Thirty-eight balls of 15.875 mm have to stay evenly spaced on a 225 mm circle, and must not fall out while a reducer is put together. Two rows per unit, 10,000 parts a year.

Heights count from the plane of the balls, positive away from the middle of the unit. On the positive side, the inner race's shoulder is 220 mm and the outer race opens to 242 mm. On the negative side, the inner race is 209 mm and the outer race's bore is 231 mm. There is room from −10 to +10. The balls bear at 40°, touching the inner race on the positive side and the outer race on the negative side.

The row turns at about half the output's 15 rpm, in grease, and gets warm. Side-acting tooling for 38 pockets is out of the question.

The free space between the races runs diagonally, from large radius on the positive side to small radius on the negative side, so the cage does too: a large ring of radius 120, a small one of radius 105.4 at its bore, and sloping bars between them.

The balls stand 18.6 mm apart, which leaves 2.7 mm between them and about 2 mm for each bar. Bars that thin are easy to mould in glass-filled nylon. The pockets have 0.25 mm of clearance all round, so the nylon can grow when warm.

The bars reach out past the middle of the balls, which snap in by 0.15 mm a side and stay put during assembly.

To do without slides, each pocket is split along a cone. Inside it the pocket opens one way, outside it the other, each with 1° of draft, so two plain mould halves pass each other and form all 38.

The part in FreeCAD (millimetres):

```python
"""Ball cage."""

import FreeCAD as App
import Part
from FreeCAD import Vector
from math import radians, tan

BALLS, BALL_D, BALL_CIRCLE = 38, 15.875, 225
CAGE_POCKET_R = BALL_D / 2 + 0.25                       # room for the nylon to grow when warm
CAGE_RIM, CAGE_FOOT = (120, 4.5), (105.4, -8.8)         # radius and height of the large and the small ring
CAGE_LIP = (115.4, -4.5)                                # the bars reach out past the middle of the balls, which snap in by 0.15 a side
CAGE_SPLIT = [(110.6, 5), (109, -8.8)]                  # the pockets open toward +z inside this cone, toward -z outside it

ORIGIN, AXIS_Y, AXIS_Z = Vector(0, 0, 0), Vector(0, 1, 0), Vector(0, 0, 1)


def section(*points):
    """A closed half section (r, z) in the XZ plane."""
    corners = [Vector(r, 0, z) for r, z in points]
    return Part.Face(Part.makePolygon(corners + corners[:1]))


def cage_split(z):
    """Radius at the height z of the cone that parts the two ways in which the cage's pockets open."""
    (r1, z1), (r0, z0) = CAGE_SPLIT
    return r0 + (r1 - r0) * (z - z0) / (z1 - z0)


def cage_section():
    """Large ring, bars and small ring of the cage; z = 0 is the plane of the balls, +z points away from the middle of the unit."""
    (rim, under), (foot, low), (upper, lower) = CAGE_RIM, CAGE_FOOT, CAGE_SPLIT
    lip_root = (CAGE_LIP[0] + (under - CAGE_LIP[1]) * tan(radians(1)), under)
    return section(upper, (rim - 3, under + 2), (rim - 2.8, under + 4), (rim - 0.1, under + 4), (rim, under), lip_root, CAGE_LIP,
                   (cage_split(low + 3) + 0.3, low + 3), (lower[0] + 0.3, low), (foot, low), (foot + 0.1, low + 4))


def cage_pocket():
    """The room of the ball on +x, in two parts: what opens toward -z and what opens toward +z."""
    reach = 12
    end = reach + 1                                     # the cone stands out past both ends of the pocket
    middle = Vector(BALL_CIRCLE / 2, 0, 0)
    inside = Part.makeCone(cage_split(-end), cage_split(end), 2 * end, Vector(0, 0, -end)).rotated(ORIGIN, AXIS_Z, 180)
    down = revolved_pocket(-reach).translated(middle)
    up = revolved_pocket(reach).translated(middle)
    return [down.cut(inside), up.common(inside)]


def revolved_pocket(reach):
    """Half a ball that opens with 1 degree of draft as far as z = reach."""
    half_ball = Part.makeSphere(CAGE_POCKET_R, ORIGIN, AXIS_Z, -90, 0, 360)
    mouth = Part.makeCone(CAGE_POCKET_R, CAGE_POCKET_R + abs(reach) * tan(radians(1)), abs(reach))
    pocket = half_ball.fuse(mouth)
    return pocket if reach > 0 else pocket.rotated(ORIGIN, AXIS_Y, 180)


pocket = cage_pocket()
cage = cage_section().revolve(ORIGIN, AXIS_Z, 360)
for part in pocket:
    cage = cage.cut([part.rotated(ORIGIN, AXIS_Z, i * 360 / BALLS) for i in range(BALLS)])

result = cage
Part.show(result)
```
